A toy robot measures its travel with a small sensor on a geared axle. This part turns with the axle and interrupts two infrared beams.

From the rotor's axis and mid-plane:
- Beams: parallel to the axis, 4.76 mm from it and 67.5 degrees apart, in slots 2.0 mm wide centred on the mid-plane. The slots' floors lie 6.0 mm below the axis.
- The sensor must tell 16 equal steps a turn, and the direction.
- Bearings: 6.5 mm bores, from 4.8 to 6.3 mm on each side; housing walls at 6.3 mm.
- Axle: 4.8 mm cross with 1.8 mm arms. It is pushed in from outside and can be pulled out again, while this part stays in the sensor.
- 210 rpm, dry, hardly any load. 100,000 a year.

Two beams have four on-off states, so 16 steps need four vanes. Each vane is 45 degrees wide with a gap of the same width, and the beams' 67.5 degrees are three quarters of that pitch. The states then change every 22.5 degrees, in an order that shows the direction.

The vanes reach 5.8 mm out, 1 mm past the beams and still clear of the slots' floors. They are 1.0 mm thick, which leaves 0.5 mm on each side in the slot.

The hub is 6.4 mm across and 12.2 mm long. It runs in the bearings itself, so the rotor stays put when the axle is pulled out. The cross hole grips the axle by 0.02 mm a side.

Black acetal blocks the light and runs dry. The mould parts through the vanes, and the hub drafts both ways from there. The cross hole keeps its full grip only within 2.8 mm of the mid-plane, and opens by 0.6 degrees a side from there to each end, where it is 0.035 mm wider a side and so clear of the axle. A straight hole would grip in full over all 12.2 mm, more than twice that length: it would drag on the mould's cores and hold the axle harder than it need.

The model, in CadQuery:

```python
"""Sensor rotor."""

import math
import cadquery as cq

PITCH = 8.0
CLUTCH = 0.02  # interference a side of every stud, pin and axle; the system's moulds hold 0.01
DRAFT = 0.6  # degrees, on the hub's outside and in the cross hole beyond its land
LEAN = math.tan(math.radians(DRAFT))
AXLE_D, AXLE_ARM, AXLE_LAND = 4.8, 1.8, 2.8  # land: what a cross hole with a parting grips with on each side of it
ROTOR_R, ROTOR_L, ROTOR_HUB, VANES, VANE_T = 5.8, 12.2, 6.4, 4, 1.0


def cross(d, arm, z=0.0):
    r, a = d / 2, arm / 2
    x = math.sqrt(r**2 - a**2)
    return (
        cq.Workplane("XY", origin=(0, 0, z))
        .moveTo(x, -a)
        .threePointArc((r, 0), (x, a))
        .lineTo(a, a)
        .lineTo(a, x)
        .threePointArc((0, r), (-a, x))
        .lineTo(-a, a)
        .lineTo(-x, a)
        .threePointArc((-r, 0), (-x, -a))
        .lineTo(-a, -a)
        .lineTo(-a, -x)
        .threePointArc((0, -r), (a, -x))
        .lineTo(a, -a)
        .close()
    )


def cross_hole(length):
    """Grips a cross axle all round by its land about the parting at z = 0 and opens by the draft beyond."""
    section = lambda z, wider=0.0: cross(AXLE_D - 2 * CLUTCH + wider, AXLE_ARM - 2 * CLUTCH + wider, z)
    end = length / 2
    land = section(0).extrude(AXLE_LAND, both=True)
    flare = cq.Workplane(
        obj=cq.Solid.makeLoft(
            [section(AXLE_LAND).val(), section(end, 2 * (end - AXLE_LAND) * LEAN).val()], True
        )
    )
    return land, flare, flare.mirror("XY")


def polar(radius, degrees):
    return radius * math.cos(math.radians(degrees)), radius * math.sin(math.radians(degrees))


def barrel(d, length):
    """A round body, fullest at the parting in its middle."""
    end = d / 2 - length / 2 * LEAN
    return (
        cq.Workplane("XZ")
        .polyline([(0, -length / 2), (end, -length / 2), (d / 2, 0), (end, length / 2), (0, length / 2)])
        .close()
        .revolve(360, (0, 0), (0, 1))
    )


def make_sensor_rotor():
    rotor = barrel(ROTOR_HUB, ROTOR_L)
    vane = (
        cq.Workplane("XY")
        .lineTo(*polar(ROTOR_R, -90 / VANES))
        .threePointArc((ROTOR_R, 0), polar(ROTOR_R, 90 / VANES))
        .close()
        .extrude(VANE_T / 2, both=True)
    )
    for i in range(VANES):
        rotor = rotor.union(vane.rotate((0, 0, 0), (0, 0, 1), i * 360 / VANES))
    for tool in cross_hole(2 * PITCH):
        rotor = rotor.cut(tool)
    return rotor


result = make_sensor_rotor()
```
